Two driven wheels move a 10 kg home robot and the 20 kg shelf that it tows. We want the tread for them: 6,000 a year.

Measured from the wheel's axis and middle plane, the die-cast hub has a rim 76 across and 18 wide. The rim falls 0.15 in radius toward both edges. Round its middle runs a rib 2 high and 3 wide. The finished wheel must be 90 across, because the speed control counts on that. It runs in a bay 23 wide.

Each wheel presses on the floor with 30 N, and the motor can put 1.92 N m into it. Floors are wood, tile and low rugs, with thresholds of 5 mm, and the tread must not work loose on the hub.

A separate ring could creep on the rim, so I mould the tyre straight onto the hub, in TPU, which grips and wears well. TPU doesn't stick to the hub's bare zinc, and nothing on the round rim stops the tyre turning, so the rim must be blasted, degreased and coated with a primer that bonds TPU to metal before the hub goes into the mould. At full torque the pull at the rim is 1.92 / 0.038 = 51 N over some 4,300 mm², or 0.012 N/mm², next to nothing for that bond. The hub's rib, sunk in the tyre, stops it walking sideways.

The tread is 7 thick and 18 wide. To bite on thresholds and rugs it has 18 gaps on each side, 6.5 wide and 3 deep, which leaves 4 mm of TPU under them. The two rows are staggered by half a pitch, so there is always a lug near the floor and the wheel runs more smoothly.

A band 3 wide round the middle stays uncut. It lies over the rib, where a gap would leave only 2 mm. Each row opens to its own side, so the two mould halves draw straight off. The outer edges are rounded by 2.

The part in build123d (millimetres):

```python
"""Tyre."""

from build123d import *

WHEEL_D = 90
TYRE_W = 18
LUGS = 18
LUG_DEPTH = 3
LUG_GAP = 6.5
TREAD_PHASE = 5
RIM_D = 76
RIM_RIB = (2, 3)
RIM_TAPER = 0.15
CUT = Mode.SUBTRACT

r, half, seat, key = WHEEL_D / 2, TYRE_W / 2, RIM_D / 2, RIM_RIB[1] / 2
with BuildPart() as tyre:
    with BuildSketch(Plane.XZ) as section:
        Polygon((seat - RIM_TAPER, -half), (r, -half), (r, half), (seat - RIM_TAPER, half), (seat, key), (seat + RIM_RIB[0], key), (seat + RIM_RIB[0], -key), (seat, -key), align=None)
        fillet(section.vertices().group_by(Axis.X)[-1], 2)
    revolve(axis=Axis.Z)
    for side, phase in ((1, 0), (-1, 180 / LUGS)):  # two staggered rows of lugs
        with BuildSketch(Plane.XY.offset(side * 1.5)):
            with PolarLocations(r, LUGS, start_angle=phase + TREAD_PHASE):
                RectangleRounded(2 * LUG_DEPTH, LUG_GAP, 1)
        extrude(amount=side * half, mode=CUT)

result = tyre.part
```
